This part is the bottom, front and back of an autoclave's 8 litre water reservoir; over it fits a hood 340 mm long and 187.6 mm wide inside, whose top has its underside 155.6 mm above the reservoir's underside and inside bends of 1.2 mm radius, and a cooling coil 283 mm long must go in first. Measured right and back from the reservoir's front left corner, which lies 1.2 mm outside the hood's inner face, G1/4 sockets meet the underside at (20, 20), (18, 315) and (172, 315), the last taking a fitting from inside, and two supports 170 mm wide carry it from 60 to 85 mm and from 240 to 265 mm back. The water stands 126 mm deep and can come near 100 °C; 600 are needed a year.

The coil has to go in before the reservoir is closed, so the box is split into two folded sheets. This one has only two bends and stays open at the top and both sides until the coil is fitted. All seams to the hood then lie on outside edges, where a torch reaches them.

It is laser-cut and folded from 1.2 mm stainless 304, which stands hot water without a coating and welds well. Water 126 mm deep presses with 0.00124 N/mm². Over the 155 mm between the supports that gives 0.00124 x 155² / 8 = 3.7 N mm per mm of width, or 3.7 / 0.24 = 15 MPa.

The ends rise 155.6 mm to the hood's top, and their upper corners are rounded to 1.2 mm to sit in its bends. The three port holes are 13.5 mm, so the 13.16 mm thread of the fitting passes through from inside. They lie at least 10 mm from the bends, so folding doesn't distort them.

The part in CadQuery (millimetres):

```python
"""Tank floor.

x runs right, y back and z up. The reservoir's front left corner is at x = 155, y = 480, and its underside at z = 380.
"""

import cadquery as cq

TOP = 540
SKIN = 1.2
PORT = 13.5
DRAIN = (175, 90)
TANK_X, TANK_Y, TANK_Z = (155, 345), (480, 820), (380, TOP - SKIN - 2)
TANK_MID = sum(TANK_X) / 2
ELBOW = 13
VALVE_L = 44
BRANCH = 20
STRAINER = (TANK_MID, 795, 100)
DRAIN_Y = 500
RISERS = [TANK_MID + side * (BRANCH + VALVE_L + ELBOW) for side in (-1, 1)]

TANK_PORTS = [(RISERS[0], STRAINER[1]), (RISERS[1], STRAINER[1]), (DRAIN[0], DRAIN_Y)]

inside = (TANK_X[0] + SKIN, TANK_X[1] - SKIN)
width = inside[1] - inside[0]
length = TANK_Y[1] - TANK_Y[0]
height = TANK_Z[1] - SKIN - TANK_Z[0]
middle = (TANK_MID, sum(TANK_Y) / 2)

hollow = (
    cq.Workplane("XY", origin=(*middle, TANK_Z[0] + SKIN))
    .box(width, length - 2 * SKIN, height, centered=(True, True, False))
    .edges("|X and <Z")
    .fillet(SKIN)
)

ports = (
    cq.Workplane("XY", origin=(0, 0, TANK_Z[0]))
    .pushPoints(TANK_PORTS)
    .circle(PORT / 2)
    .extrude(SKIN)
)

result = (
    cq.Workplane("XY", origin=(*middle, TANK_Z[0]))
    .box(width, length, height, centered=(True, True, False))
    .edges("|X and <Z")
    .fillet(2 * SKIN)
    .cut(hollow)
    .edges("|Y and >Z")
    .fillet(SKIN)
    .cut(ports)
)
```
